This block is the idler end of a small belt-driven linear axis. Datum: the pulley axis at mid-width.

- Two 14 h6 rods, tapped M6, enter from the slide's side, 1 mm off mid-width, 23.5 above and 25.5 below the axis. They end 12.5 beyond it and must be held endwise with 5 kN each.
- The inner face lies 22.5 from the axis.
- The pulley unit has two 24 x 5 bearings, 23 over their outer faces, and 21 mm flanges. The belt pulls it with up to 150 N.
- The 10 mm belt's backs run 9.6 above and below the axis. A 2 mm hex driver must pass under the lower one from end to end.
- Both sides need a 27 H7 motor recess, 3 deep or more.
- Outside: slots for size 3 nuts (opening 3.5) and clamp hooks 3.1 deep.
- Two ribbed buffers hold a cover on each end face, in 3 mm holes 8 deep, 13 above and 15 below the axis and 10 to either side of mid-width. On the inner face the lower one is on the rods' side of mid-width, on the outer face the upper one.
- A 7 mm locating pin enters the top, straight over the axis and 8.5 off mid-width, on the side away from the rods.
- A cap snaps into each recess that has no motor. Its barbs are 27.5 across, close to the recess's floor.

Section limit 42 x 90. Dry indoor use; 3,000 a year.

The nut slots and hooks all run one way, so an extrusion in aluminium 6063-T6 gives them free of machining, and 3,000 a year pay for the die. The section is 35 x 78 mm, sawn 45 mm long.

The rod seats are 14.02 mm bores, 35 deep, with floors pierced only for the screws. Behind each floor, a counterbore 6.5 deep leaves 3.5 mm under the M6 head. At 5 kN the head presses with 5,000 / 44.3 = 113 MPa, and the rod's end backs the metal directly.

The bearings enter from one side, through a 24 mm bore that stops at a 22 mm shoulder. A snap-ring groove closes the other end, so one set-up cuts both seats in line. A motor recess, 3.5 deep, opens on each side.

The belt's cavity is 15 x 25 mm and sits 1 mm low, midway between the rods. That leaves 3.9 mm under the lower strand for the driver.

The part in FreeCAD (millimetres):

```python
"""End block."""

import math

import FreeCAD as App
import Part
from FreeCAD import Vector

BLOCK_L = 45
WIDTH, HEIGHT = 35, 78  # the outline that blocks and slide share
OFFSET = 1  # the rods lie this far off the section's centre both ways; in the slide the other way, so it stands 2 proud
ROD_PITCH = 49
ROD_SEAT_DEEP = 35  # the rods' ends bear on the seats' floors, which sets the blocks' distance
ROD_SPOTS = [(-OFFSET, side * ROD_PITCH / 2 - OFFSET) for side in (1, -1)]  # in the blocks
LEAD_IN = 0.3
EDGE_R = 0.4
SLOT_X, SLOT_Z = 10, 20
SLOT_MOUTH, SLOT_W, SLOT_FLOOR = 3.5, 7.4, 3
SLOT_LIP, SLOT_KNEE, SLOT_DEEP, SLOT_R = 1, 2, 4.2, 2
HOOK_DEEP, HOOK_LIP = 3.1, 1  # hooked slots for the mounting clamps
HOOK_Z = (29.1, 30.2, 33.6, 35)  # foot of the ramp, its top, tip of the lip, roof
BAND_Z, BAND_W, BAND_DEEP = 9.5, 8, 0.4
CAVITY_W, CAVITY_H, CAVITY_R = 15, 25, 1.5  # the blocks' belt way, centred between the rods
ROD_SEAT_D = 14.02  # G7, fine-bored: the h6 rods slide in by hand
ROD_SCREW_HOLE = 6.6
ROD_SINK_D, ROD_SINK_DEEP = 11, 6.5  # for their heads, under the outer covers
CENTRING_D = 7  # H7
CENTRING_X, CENTRING_DEEP, CENTRING_SINK = 8.5, 3.1, 0.5  # one in each block, for a 7 mm locating pin
RECESS_D, RECESS_DEEP = 27, 3.5  # H7, centres the motor's coupling housing
SNAP_D, SNAP_W = 28, 0.8  # relief at its floor, which takes the cap's barbs
BEARING_D = 24
BEARING_W = 5
SHOULDER_D = 22
FLOAT = 0.1  # from the bearings to the shoulder, and to the circlip's groove
CLIP_GROOVE_D = 24.8
CLIP_GROOVE_W = 1.3
PULLEY_FACE = 10.6
FLANGE_L = 1.2
PULLEY_L = PULLEY_FACE + 2 * (FLANGE_L + BEARING_W)
SEAT_X = PULLEY_L / 2 + FLOAT  # shoulder and circlip groove, from the block's middle
BUFFER_X, BUFFER_Z = 10, 14
BUFFER_HOLE_D = 3
BUFFER_HOLE_DEEP = 8


def buffer_spots(diagonal=1):
    """Places of two buffers in the section, on the rising (1) or the falling (-1) diagonal."""
    return [(diagonal * side * BUFFER_X, side * BUFFER_Z - OFFSET) for side in (1, -1)]


def frame_outline():
    """The outside of the section, the same for the blocks and the slide."""
    # corners are (x, z, radius), counterclockwise; the slot opens toward +y, the face at y = 0
    half = [(SLOT_MOUTH / 2, 0, EDGE_R), (SLOT_MOUTH / 2, -SLOT_LIP, EDGE_R), (SLOT_W / 2, -SLOT_LIP, EDGE_R),
            (SLOT_W / 2, -SLOT_KNEE, EDGE_R), (SLOT_FLOOR / 2, -SLOT_DEEP, SLOT_R)]
    t_slot = [(-x, y, r) for x, y, r in half] + half[::-1]
    x, floor, lip = WIDTH / 2, WIDTH / 2 - HOOK_DEEP, WIDTH / 2 - HOOK_LIP
    foot, ramp, tip, roof = HOOK_Z
    wide, narrow = (BAND_W + BAND_DEEP) / 2, (BAND_W - BAND_DEEP) / 2
    quarter = [(x, BAND_Z - wide, 0), (x - BAND_DEEP, BAND_Z - narrow, 0),
               (x - BAND_DEEP, BAND_Z + narrow, 0), (x, BAND_Z + wide, 0)]
    quarter += [(x + b, SLOT_Z + a, r) for a, b, r in t_slot]
    hook = [(x, foot), (floor, ramp), (floor, roof), (lip, roof), (lip, tip), (x, tip)]
    quarter += [(a, b, EDGE_R) for a, b in hook + [(x, HEIGHT / 2)]]
    quarter += [(SLOT_X - a, HEIGHT / 2 + b, r) for a, b, r in t_slot]
    upper = quarter + [(-a, b, r) for a, b, r in quarter[::-1]]
    return upper + [(a, -b, r) for a, b, r in upper[::-1]]


def prism(corners):
    """A section with rounded corners (x, z, radius), extruded over the block's length."""
    points = [Vector(x, -BLOCK_L / 2, z) for x, z, r in corners]
    arcs = []
    for i, p in enumerate(points):
        r = corners[i][2]
        u = (points[i - 1] - p).normalize()
        v = (points[(i + 1) % len(points)] - p).normalize()
        angle = u.getAngle(v) / 2
        reach = r / math.tan(angle)
        middle = p + (u + v).normalize() * (r / math.sin(angle) - r)
        arcs.append((r, p + u * reach, middle, p + v * reach))
    edges = []
    for i, (r, start, middle, stop) in enumerate(arcs):
        edges.append(Part.LineSegment(arcs[i - 1][3], start).toShape())
        if r > 0:
            edges.append(Part.Arc(start, middle, stop).toShape())
    return Part.Face(Part.Wire(edges)).extrude(Vector(0, BLOCK_L, 0))


def bore(place, d, deep, sink=LEAD_IN):
    """The room of a hole with a lead-in chamfer; place is its mouth's centre and the face's normal."""
    point, normal = place
    profile = [(0, 0), (0, -deep), (d / 2, -deep), (d / 2, -sink), (d / 2 + sink, 0), (0, 0)]
    face = Part.Face(Part.makePolygon([Vector(x, 0, z) for x, z in profile]))
    hole = face.revolve(Vector(0, 0, 0), Vector(0, 0, 1), 360)
    hole.Placement = App.Placement(point, App.Rotation(Vector(0, 0, 1), normal))
    return hole


def on_end(spots, end, length):
    """Places on the near (-1) or the far (1) end face of a piece of extrusion."""
    return [(Vector(x, end * length / 2, z), Vector(0, end, 0)) for x, z in spots]


end = -1

block = prism(frame_outline())
x, z = CAVITY_W / 2, CAVITY_H / 2
block = block.cut(prism([(a, b - OFFSET, CAVITY_R) for a, b in [(x, -z), (x, z), (-x, z), (-x, -z)]]))

for place in on_end(ROD_SPOTS, -end, BLOCK_L):
    block = block.cut(bore(place, ROD_SEAT_D, ROD_SEAT_DEEP))
for place in on_end(ROD_SPOTS, end, BLOCK_L):
    block = block.cut(bore(place, ROD_SINK_D, ROD_SINK_DEEP))
    point, normal = place
    block = block.cut(Part.makeCylinder(ROD_SCREW_HOLE / 2, BLOCK_L - ROD_SEAT_DEEP, point, -normal))
for place in on_end(buffer_spots(), -end, BLOCK_L) + on_end(buffer_spots(end), end, BLOCK_L):
    block = block.cut(bore(place, BUFFER_HOLE_D, BUFFER_HOLE_DEEP))
centring = (Vector(CENTRING_X, 0, HEIGHT / 2), Vector(0, 0, 1))
block = block.cut(bore(centring, CENTRING_D, CENTRING_DEEP, CENTRING_SINK))

face, floor, land = WIDTH / 2, WIDTH / 2 - RECESS_DEEP, SEAT_X + CLIP_GROOVE_W
recess = [(face, RECESS_D / 2 + LEAD_IN), (face - LEAD_IN, RECESS_D / 2), (floor + SNAP_W, RECESS_D / 2),
          (floor + SNAP_W, SNAP_D / 2), (floor, SNAP_D / 2)]
# the pulley's bore: recess, circlip groove, bearing seat, shoulder, recess
profile = [(face, 0), *recess, (floor, BEARING_D / 2 + LEAD_IN), (floor - LEAD_IN, BEARING_D / 2),
           (land, BEARING_D / 2), (land, CLIP_GROOVE_D / 2), (SEAT_X, CLIP_GROOVE_D / 2), (SEAT_X, BEARING_D / 2),
           (-SEAT_X, BEARING_D / 2), (-SEAT_X, SHOULDER_D / 2), (-floor, SHOULDER_D / 2),
           *[(-x, r) for x, r in recess[::-1]], (-face, 0), (face, 0)]
pulley_bore = Part.Face(Part.makePolygon([Vector(x, r, 0) for x, r in profile]))
block = block.cut(pulley_bore.revolve(Vector(0, 0, 0), Vector(1, 0, 0), 360))

result = block.removeSplitter()
Part.show(result)
```
